An unmanned outdoor carrier has a flat load deck over a welded tube grid. The deck is to be made as two equal covers that one person can lift off for service. Sizes are in mm; the datum is the vehicle's middle, at the top of the grid.

- The grid's tubes are 60 high. Its cross tubes are 40 wide, with at most 232 clear between them, and one lies at y = 0.
- Its sides lie at x = ±806. An end panel's outer face lies at y = 1,097. From x = ±505 on that face, the corners are cut back to the sides at 22.4 degrees.
- The sides need 3 of play for welding error, filled by foam.
- M6 threads wait in the grid's outer faces, 48 below the datum: on both sides at y = 183, 549 and 915, and on the end at x = 0 and ±430.
- The two covers carry 800 kg together, spread out.
- Nothing may stand above the load surface, and rain must run off outside the grid.
- 100 covers a year.

A cover that one person lifts suggests aluminium. In 3 mm 5052 it weighs about 16 kg, and this alloy folds well. The payload presses with 0.0022 N/mm², which bends a 232 mm span to only about 10 MPa.

Five edges are folded down 68 mm: the end, the two cut corners and the two sides. They stiffen the sheet, lap over the grid so that water drips outside it, and take the screws, so the top stays clear. The sixth edge stays flat and meets the other cover across a 2 mm seam. Left open, the seam would let rain into the grid, so a 3 x 3 mm strip of closed-cell foam is glued along one cover's flat edge, and the other cover squeezes it to 2 mm.

The overall width is 1,624 mm, which leaves the 3 mm of play inside each side flange. The end flange lies directly on the end panel. Nine 7 mm holes give the M6 screws some room.

The blank is laser-cut and folded on a brake. Neighbouring flanges meet in mitres with a narrow gap, so no corner needs welding.

CAD program (build123d, mm):

```python
"""Deck half. The origin lies on the floor, 1114 below the datum, and the cover is drawn on the -y side."""

import math
from build123d import *

DECK_L, DECK_W, DECK_TOP, DECK_EDGE, DECK_T, DECK_SEAM = 2200, 1624, 1117, 68, 3, 2
CUT_X, CUT_Y = 306, 126
DECK_SCREW_Z, DECK_SCREW_PITCH, DECK_END_PITCH = 1066, 366, 430


def sin(degrees):
    return math.sin(math.radians(degrees))


def tan(degrees):
    return math.tan(math.radians(degrees))


X, Y, Z = Vector(1, 0, 0), Vector(0, 1, 0), Vector(0, 0, 1)
HOME = Location()
TURNED = Rot(0, 0, 180)


def spot(point, z, x=None):
    """A place at a point, with its z (and its x) along the given directions."""
    return Plane(point, x_dir=x, z_dir=z).location


def both(*places):
    """These places, and the same turned half round about the vehicle's middle."""
    return [turn * p for turn in (HOME, TURNED) for p in places]


DECK_SIDE_SCREWS = [spot((DECK_W / 2, (k - 2.5) * DECK_SCREW_PITCH, DECK_SCREW_Z), X) for k in range(6)]
DECK_END_SCREWS = [spot((k * DECK_END_PITCH, -DECK_L / 2, DECK_SCREW_Z), -Y) for k in (-1, 0, 1)]


def outline(points, plane=Plane.XY, radii=None):
    """A closed outline on a plane; radii: {index of a corner: its radius}."""
    with BuildSketch(plane) as sketch:
        with BuildLine():
            Polyline(*points, close=True)
        make_face()
        for k, radius in (radii or {}).items():
            fillet(sketch.vertices().sort_by_distance((*points[k], 0))[0], radius)
    return sketch.sketch


def mirrored(half):
    """The points of a half outline, and back again on the other side of its second axis."""
    return [*half, *((-a, b) for a, b in reversed(half) if a)]


def wall(plane, points, t, radii=None):
    """A flat wall of sheet, from the plane up."""
    extrude(outline(points, plane, radii), amount=t, dir=plane.z_dir)


def bend(plane, a, b, angle, t):
    """The bend along the edge a-b of a wall that lies to the right of it. The inner radius is t, and a positive angle folds up. Gives the plane of the flange: x along the edge from a, y outward."""
    start, end = plane.from_local_coords(a), plane.from_local_coords(b)
    way = (end - start).normalized()
    axis = Axis(start + plane.z_dir * (2 * t if angle > 0 else -t), way if angle > 0 else -way)
    revolve(Face(Wire.make_polygon([start, end, end + plane.z_dir * t, start + plane.z_dir * t])), axis, abs(angle))
    return Plane(axis.position + (start - axis.position).rotate(axis, abs(angle)), way, plane.z_dir.rotate(axis, abs(angle)))


def setback(angle, t):
    """From the sharp outer corner of a bend to where its radius starts."""
    return 2 * t * tan(abs(angle) / 2)


def meet(point, way, on, normal):
    """Where a line meets a plane."""
    return point + way * ((on - point).dot(normal) / way.dot(normal))


def tray(plane, points, t, flanges, gap=0.3):
    """A pan with a convex outline (clockwise, outer sizes) and mitred flanges; flanges: (angle, depth) or None for each edge."""
    rim = [Vector(*p) for p in points]
    ways = [(b - a).normalized() for a, b in zip(rim, rim[1:] + rim[:1])]
    lines = [p + w.cross(Z) * (setback(f[0], t) if f else 0) for p, w, f in zip(rim, ways, flanges)]
    base = [meet(lines[k], ways[k], lines[k - 1], ways[k - 1].cross(Z)) for k in range(len(rim))]
    wall(plane, [(p.X, p.Y) for p in base], t)
    planes = [f and bend(plane, base[k] + ways[k] * gap, base[(k + 1) % len(rim)] - ways[k] * gap, f[0], t) for k, f in enumerate(flanges)]
    for k, (p, f) in enumerate(zip(planes, flanges)):
        if f:
            reach, span = f[1] / sin(f[0]) - setback(f[0], t), (base[(k + 1) % len(rim)] - base[k]).length - 2 * gap
            ends = []
            for other, square, away in ((planes[k - 1], 0, gap), (planes[(k + 1) % len(rim)], span, -gap)):
                ends.append([(meet(p.from_local_coords((0, v, t)), p.x_dir, other.origin + other.z_dir * t, other.z_dir) - p.origin).dot(p.x_dir) + away if other else square for v in (0, reach)])
            wall(p, [(ends[0][0], 0), (ends[0][1], reach), (ends[1][1], reach), (ends[1][0], 0)], t)


x, y = DECK_W / 2, DECK_L / 2
with BuildPart() as deck:
    tray(Plane((0, 0, DECK_TOP), X, -Z), mirrored([(-x, DECK_SEAM / 2), (-x, y - CUT_Y), (CUT_X - x, y)]), DECK_T, [(90, DECK_EDGE)] * 5 + [None])
    with Locations(*both(*DECK_SIDE_SCREWS), *DECK_END_SCREWS):
        Hole(3.5, 5)

result = deck.part
```
